When a breaker opens under fault, the arc is driven into a stack of ten metal plates that split and cool it. Design the plate. Positions are from the middle of the stack, y away from the mechanism.

- Supply: 480 V AC, 18 kA. The plates must pull the arc in and divide it into short arcs in series.
- Side walls: insulating sheet, 1.5 mm thick, inner faces 20 mm apart. The plates sit at 2.5 mm pitch and must be fixed to both walls.
- Wall holes: 3 mm, two for each plate and side. They are at y -6 and 2 on the right, and at y 6 and -2 on the left; the next plate has the sides exchanged.
- The moving contact, 5 mm wide, sweeps through the stack from the mechanism's side, its nose up to y 1.9.
- Room: 19.7 mm along y, and 25.8 mm across, outside the walls.
- 1.8 million plates a year.

Steel is the material because it is magnetic: the arc's own field draws it into a notch in the plate. Ten plates make eleven short arcs once the arc fills the stack. At 20 to 30 V each they oppose the supply with 220 to 330 V a pole.

The plate is blanked from DC01 and nickel plated, 20 x 18 mm. At 1.2 mm thick it leaves gaps of 1.3 mm at the given pitch.

The notch is 8 mm wide, which gives the contact 1.5 mm on each side. It runs straight to y 2, past the contact's nose, then narrows to a point where the arc is gathered.

Four tabs, 2.7 mm wide, go through the walls. Their diagonal is √(2.7² + 1.2²) = 2.95 mm, so they just enter the 3 mm holes. Outside they are staked to 3.9 mm, 25 mm over all. The tabs are offset from side to side, so turning every other plate over gives the exchanged pattern. One die makes all 1.8 million.

The part in OpenSCAD (millimetres):

```openscad
// Arc plate.

$fn = 96;

PLATE_W = 20;
PLATE_L = 18;
PLATE_T = 1.2;
NOTCH_W = 8;
NOTCH_Y = [2, 6];
TAB_W = 2.7;
TAB_Y = [-6, 2];  // every other plate is turned over, which staggers the tabs
TAB_HEAD_W = 3.9;
TAB_HEAD_L = 1;
FIBRE = 1.5;
CORNER_R = 1;
staked = true;
eps = 0.01;

head_w = staked ? TAB_HEAD_W : TAB_W;
head_l = TAB_HEAD_L * TAB_HEAD_W / head_w;

module notch() {
    polygon([
        [-NOTCH_W / 2, -PLATE_L],
        [NOTCH_W / 2, -PLATE_L],
        [NOTCH_W / 2, NOTCH_Y[0]],
        [0, NOTCH_Y[1]],
        [-NOTCH_W / 2, NOTCH_Y[0]]
    ]);
}

module blank() {
    // outer corners, then inner corners
    offset(r = CORNER_R) offset(delta = -CORNER_R)
        offset(r = -CORNER_R) offset(delta = CORNER_R)
            difference() {
                square([PLATE_W, PLATE_L], center = true);
                notch();
            }
}

// Neck and head, pointing along +x from the edge of the plate
module tab() {
    translate([-eps, -TAB_W / 2])
        square([FIBRE + 2 * eps, TAB_W]);
    translate([FIBRE, -head_w / 2])
        square([head_l, head_w]);
}

linear_extrude(height = PLATE_T, center = true)
    union() {
        blank();
        for (a = [0, 180], y = TAB_Y)
            rotate(a) translate([PLATE_W / 2, y]) tab();
    }
```
